The body of a 1.5 kW servo motor joins machine, stator and front bearing, carries 21.5 N m and 730 N at that bearing, and must be watertight except at the shaft. Measured back from the mounting face, it meets the machine (130 square, 110 h7 pilot 4 high, four M8 on a 145 circle), an optional 28 × 48 × 7 seal from −2, a 30 × 62 × 16 bearing from 8 with a 2.8 wave washer ahead, a 122.09 steel stator from 27 to 87 with windings and insulators forward to 22.5 outside a radius of 34.6, to 20.8 outside 39 and to 18.4 outside 54, and a bracket at 102 with a 121.96 spigot and four M5 at 36 and 59 off centre. On top, 63.5 above the axis, sits a connector pedestal with four M4 on 58 × 24 centred at 83, over three leads at 94.8, an M4 earth screw at 92, 14.5 to the right seen from behind, and a 3 mm pin at 83, 16 to the left, which holds the stator against its torque once heat has loosened the shrink fit; 20,000 are needed a year.

Bearing and stator must run true to each other, so one casting holds both, and both bores open to the rear for turning in one set-up. It is A356-T6 from a gravity die: the 11.5 mm flange is thick, and the stator is shrunk in. Its grip of up to 0.11 mm on 122 mm strains the wall by 0.09 % on average, about 63 MPa. The same pull runs all round, so the thinnest wall, 2.5 mm where an even ring of the same stiffness would have about 5.5, sees up to about 140 MPa; A356-T6 yields near 200.

The front wall is 5 mm with six 3.5 mm ribs on each side to carry the bearing load out to the flange. Flat ridges on four sides give metal round the M5 threads, with channels between them for the M8 bolts. The pedestal's flat leaves 2.5 mm over the stator bore. The pedestal's four M4 holes stand to either side, where the wall is deep enough to keep them blind and tight. The holes for the earth screw and the pin go through to the stator bore, but like the leads' window they open inside the pedestal's gasket.

The bearing floats, so its bore has a 1.25 mm deep groove for a 1.5 mm O-ring against creep.

CAD program (CadQuery, mm):

```python
"""Housing."""

import math
import cadquery as cq

FRAME = 130
FLANGE_T = 11.5
FLANGE_CORNER_D = 165
BOLT_CIRCLE, BOLT_HOLE = 145, 9  # for M8, ISO 273 medium
SPOT_D, SPOT_DEEP = 16.5, 0.3  # seat of an M8 washer, ISO 7089
JACK_AT, JACK_THREAD = (-60, 48), 6
PILOT_D, PILOT_H, PILOT_INSIDE_D = 110, 4, 104  # h7
HOUSING_L = 102
BARREL_D = 129
RIDGE = 42  # half the width of each flat side
RIDGE_R, CHANNEL_R, BLEND_R = 3, 5, 1.5
BODY_DRAFT, CORE_DRAFT = 0.5, 1
POUR_STOCK = 1.2
RECESS_Z, FRONT_WALL = 8, 5
BOSS_D, BOSS_FACE_Z, BOSS_END_Z = 72, 1, 23.5
SEAL_D, SEAL_HUB_D, SEAL_HUB_Z = 48, 54, -2  # seat of the optional 28 x 48 x 7 oil seal, which is empty
RIBS, RIB_T, RIB_DRAFT, RIB_TOP_Z = 6, 3.5, 3.5, -0.5
INNER_RIB_Z = 18
LEAD_IN = 0.5
RELIEF_W, RELIEF_DEEP = 2, 0.4
SEAT_Y, SEAT_MARGIN, SEAT_R = 63.5, 0.5, 3.5  # bare flat under the pedestal and the earth lug
WINDOW_W, WINDOW_L, WINDOW_R = 18, 5, 2.2  # for the phase leads
EARTH_AT = (14.5, 92)  # x and z
PIN_AT = (-16, 83)
PIN_D = 3
PIN_GRIP = 0.02
CORNER_SCREW = (36, 59)  # x and y of the first bracket screw, repeated four times round
TAP_DRILL = {2.5: 2.05, 3: 2.5, 4: 3.3, 5: 4.2, 6: 5}
PITCH = {2.5: 0.45, 3: 0.5, 4: 0.7, 5: 0.8, 6: 1}
BRACKET_TAP = 10
PEDESTAL_TAP = 6.8
STATOR_D = 122
STACK_Z, STACK_L = 27, 60
POST_H = 7
BOARD_T = 1.6
STAR_BOARD_Z = STACK_Z + STACK_L + POST_H
WINDOW_Z = STAR_BOARD_Z + BOARD_T / 2  # the leads drop straight through the window to the stator's connection board, whose middle is here
FRONT_BEARING, FRONT_BEARING_Z = (30, 62, 16), 8  # 6206: bore, outside, width
CREEP_GROOVE_Z, CREEP_GROOVE_DEEP = 12, 1.25  # for an O-ring that keeps the floating ring centred and from creeping when the housing is warm
WAVE_H = 2.8
GROOVE_W = 2
PEDESTAL_BASE = 45
FOOT_W = 66
FOOT_L = 37
FOOT_SCREW_GRID = (58, 24)
POWER_Z = 79


def lean(depth, degrees):
    return depth * math.tan(math.radians(degrees))


def polar(radius, degrees):
    return radius * math.cos(math.radians(degrees)), radius * math.sin(math.radians(degrees))


def four_round(x, y):
    return [(x, y), (-y, x), (-x, -y), (y, -x)]


def grid(across, along):
    return [(i * across / 2, j * along / 2) for i, j in ((-1, -1), (1, -1), (1, 1), (-1, 1))]


BOLTS = [polar(BOLT_CIRCLE / 2, 45 + 90 * i) for i in range(4)]
BRACKET_SCREWS = four_round(*CORNER_SCREW)
FOOT_SHIFT = (FOOT_L - PEDESTAL_BASE) / 2  # the foot is flush with the pedestal's back
FOOT_SCREWS = [(x, y + FOOT_SHIFT) for x, y in grid(*FOOT_SCREW_GRID)]


def half_section(points):
    """A face through (radius, z) or (radius, z, corner radius), to be revolved about Z."""
    corners = [p[:2] for p in points]
    face = cq.Sketch().polygon(corners + corners[:1])
    for u, v, radius in (p for p in points if len(p) == 3):
        face = face.vertices(cq.selectors.NearestToPointSelector((u, v, 0))).fillet(radius).reset()
    return cq.Workplane("XZ").placeSketch(face)


def drilled_depth(thread, depth):
    return round(depth + 1.7 * PITCH[thread], 1)


def tapped_hole(thread, depth):
    """A tapped hole that goes down from z = 0, with the drill's point."""
    core, floor = TAP_DRILL[thread] / 2, drilled_depth(thread, depth)
    return half_section([(0, 0), (thread / 2, 0), (thread / 2, -depth), (core, -depth), (core, -floor), (0, -floor - lean(core, 20))]).revolve()


def at_points(workplane, points, tool):
    """Copies of the tool at points of the workplane."""
    return workplane.pushPoints(points).eachpoint(lambda loc: tool.val().moved(loc), True)


def top_plane(y, z=0, x=0):
    """A workplane that looks up, its v toward the flange."""
    return cq.Workplane(cq.Plane(origin=(x, y, z), xDir=(1, 0, 0), normal=(0, 1, 0)))


def body_section(z):
    """The body's outline at z: a barrel with four flat sides, and bolt channels between them."""
    inset = lean(z, BODY_DRAFT)
    ridge_r, channel_r = RIDGE_R - inset, CHANNEL_R + inset
    far, near = FRAME / 2 - RIDGE_R, RIDGE - RIDGE_R
    channel_y = RIDGE + CHANNEL_R
    channel_x = math.sqrt((BARREL_D / 2 + CHANNEL_R) ** 2 - channel_y**2)
    angle = math.degrees(math.atan2(channel_y, channel_x))
    # centre, radius, start and end angle, and whether a straight side leads to the arc
    arcs = [
        ((far, near), ridge_r, 0, 90, True),
        ((channel_x, channel_y), channel_r, 270, 180 + angle, True),
        ((0, 0), BARREL_D / 2 - inset, angle, 90 - angle, False),
        ((channel_y, channel_x), channel_r, 270 - angle, 180, False),
        ((near, far), ridge_r, 0, 90, True),
    ]
    section = cq.Workplane("XY", origin=(0, 0, z)).moveTo(far + ridge_r, near)
    for quarter in range(4):
        for i, (centre, radius, start, end, straight) in enumerate(arcs):
            x, y = four_round(*centre)[quarter]
            first, middle, last = [
                (x + u, y + v) for u, v in (polar(radius, a + 90 * quarter) for a in (start, (start + end) / 2, end))]
            if straight and (quarter, i) != (0, 0):
                section = section.lineTo(*first)
            section = section.threePointArc(middle, last)
    return section.close().val()


def ribs(floor, top, inner, outer, start):
    """Radial ribs from the wall at z = floor to z = top."""
    star = (
        cq.Workplane("XY", origin=(0, 0, -0.3))
        .polarArray((inner + outer) / 2, start, 360, RIBS)
        .rect(outer - inner, RIB_T)
        .extrude(abs(top - floor) + 0.3, taper=RIB_DRAFT)
    )
    if top < floor:
        star = star.rotate((0, 0, 0), (1, 0, 0), 180)
    return star.translate((0, 0, floor))


def rib_roots(casting):
    """The edges where the flanks of the ribs meet the walls."""
    flanks = casting.faces("%PLANE").filter(lambda face: abs(abs(face.normalAt().z) - math.sin(math.radians(RIB_DRAFT))) < 1e-4)
    return flanks.edges().filter(lambda edge: all(abs(edge.Center().z - top) > 0.01 for top in (RIB_TOP_Z, INNER_RIB_Z)))


def housing_casting():
    wall_z, bore, seat = RECESS_Z + FRONT_WALL, STATOR_D / 2 - POUR_STOCK, FRONT_BEARING[1] / 2 - POUR_STOCK
    floor_z, end_z, nose = FRONT_BEARING_Z - WAVE_H + POUR_STOCK, HOUSING_L + POUR_STOCK, -PILOT_H - POUR_STOCK
    # the body, blended into the flange, which is then trimmed to its outline
    body = cq.Workplane(obj=cq.Solid.makeLoft([body_section(0), body_section(end_z)], True))
    reach = FRAME / 2 + 1
    casting = (
        cq.Workplane("XY", origin=(0, 0, -POUR_STOCK))
        .circle(FRAME)
        .extrude(FLANGE_T + POUR_STOCK)
        .union(body)
        .edges(cq.selectors.BoxSelector((-reach, -reach, FLANGE_T - 0.1), (reach, reach, FLANGE_T + 0.1), boundingbox=True))
        .fillet(BLEND_R)
    )
    side = FRAME + 2 * lean(POUR_STOCK, BODY_DRAFT)
    flange = cq.Sketch().rect(side, side).circle(FLANGE_CORNER_D / 2, mode="i").vertices().fillet(RIDGE_R).reset()
    casting = casting.intersect(
        cq.Workplane("XY", origin=(0, 0, -POUR_STOCK)).placeSketch(flange).extrude(end_z + POUR_STOCK, taper=BODY_DRAFT))
    casting = casting.union(
        half_section([(0, nose), (PILOT_D / 2 + POUR_STOCK, nose), (PILOT_D / 2 + POUR_STOCK + 0.3, 0), (0, 0)]).revolve())
    # recess inside the pilot, with the bearing boss and the seal hub, which is cast solid under the sprue
    casting = casting.cut(half_section([
        (0, nose), (PILOT_INSIDE_D / 2, nose), (PILOT_INSIDE_D / 2 - 1, RECESS_Z, 2), (BOSS_D / 2 + 1.5, RECESS_Z, 2),
        (BOSS_D / 2 + 0.5, BOSS_FACE_Z, 2.5), (SEAL_HUB_D / 2 + 0.5, BOSS_FACE_Z, 1.5), (SEAL_HUB_D / 2, SEAL_HUB_Z, 0.8), (0, SEAL_HUB_Z)]).revolve())
    casting = casting.union(ribs(RECESS_Z, RIB_TOP_Z, SEAL_D / 2 + 1, PILOT_D / 2 - 1, 90))
    # room for the stator and the front bearing
    casting = casting.cut(half_section([
        (0, end_z), (bore, end_z), (bore - lean(end_z - wall_z, CORE_DRAFT), wall_z, 2), (BOSS_D / 2 + 0.3, wall_z, 2), (BOSS_D / 2 - 0.3, BOSS_END_Z - 3.5),
        (BOSS_D / 2 - 3, BOSS_END_Z), (seat, BOSS_END_Z), (seat - 0.7, floor_z, 1.5), (0, floor_z)]).revolve())
    casting = casting.union(ribs(wall_z, INNER_RIB_Z, BOSS_D / 2 - 2, STATOR_D / 2, 0))
    return rib_roots(casting).fillet(BLEND_R)


bore, seat, floor_z = STATOR_D / 2, FRONT_BEARING[1] / 2, FRONT_BEARING_Z - WAVE_H
housing = housing_casting()
# flange face and pilot
housing = housing.cut(half_section([
    (PILOT_INSIDE_D / 2 - 1, -PILOT_H), (PILOT_D / 2 - LEAD_IN, -PILOT_H), (PILOT_D / 2, LEAD_IN - PILOT_H), (PILOT_D / 2, 0, 0.4),
    (FRAME, 0), (FRAME, -2 * PILOT_H), (PILOT_INSIDE_D / 2 - 1, -2 * PILOT_H)]).revolve())
# seal seat, and bearing bore with its O-ring groove
housing = housing.cut(half_section([
    (0, SEAL_HUB_Z), (SEAL_D / 2 + LEAD_IN, SEAL_HUB_Z), (SEAL_D / 2, SEAL_HUB_Z + LEAD_IN), (SEAL_D / 2, floor_z),
    (seat, floor_z, 0.4), (seat, BOSS_END_Z - LEAD_IN), (seat + LEAD_IN, BOSS_END_Z), (0, BOSS_END_Z)]).revolve())
housing = housing.cut(cq.Workplane("XY", origin=(0, 0, CREEP_GROOVE_Z)).circle(seat + CREEP_GROOVE_DEEP).extrude(GROOVE_W))
# stator bore with its relief, and the rear face
housing = housing.cut(half_section([
    (0, STACK_Z), (bore + RELIEF_DEEP, STACK_Z), (bore + RELIEF_DEEP, STACK_Z + RELIEF_W), (bore, STACK_Z + RELIEF_W), (bore, HOUSING_L - 1),
    (bore + 0.4, HOUSING_L), (FRAME, HOUSING_L), (FRAME, HOUSING_L + 2), (0, HOUSING_L + 2)]).revolve())
# bolt holes and jacking hole with chamfered mouths, and the washers' seats
for places, diameter in ((BOLTS, BOLT_HOLE), ([JACK_AT], JACK_THREAD)):
    hole = half_section([
        (0, 0), (diameter / 2 + LEAD_IN, 0), (diameter / 2, LEAD_IN), (diameter / 2, FLANGE_T), (0, FLANGE_T)]).revolve()
    housing = housing.cut(at_points(cq.Workplane("XY"), places, hole))
housing = housing.cut(
    cq.Workplane("XY", origin=(0, 0, FLANGE_T - SPOT_DEEP)).pushPoints(BOLTS).circle(SPOT_D / 2).extrude(HOUSING_L))
housing = housing.cut(at_points(cq.Workplane("XY", origin=(0, 0, HOUSING_L)), BRACKET_SCREWS, tapped_hole(5, BRACKET_TAP)))
# pedestal seat, open to the rear
housing = housing.cut(
    top_plane(SEAT_Y, POWER_Z + SEAT_R)
    .rect(FOOT_W + 2 * SEAT_MARGIN, PEDESTAL_BASE + 2 * (SEAT_MARGIN + SEAT_R))
    .extrude(2)
    .edges("|Y")
    .fillet(SEAT_R)
)
housing = housing.cut(top_plane(SEAT_Y, WINDOW_Z).rect(WINDOW_W, WINDOW_L).extrude(-6).edges("|Y").fillet(WINDOW_R))
housing = housing.cut(at_points(top_plane(SEAT_Y, POWER_Z), FOOT_SCREWS, tapped_hole(4, PEDESTAL_TAP)))
for (x, z), diameter in ((EARTH_AT, 4), (PIN_AT, PIN_D - PIN_GRIP)):
    housing = housing.cut(top_plane(SEAT_Y, z, x).circle(diameter / 2).extrude(-7))

result = housing
```
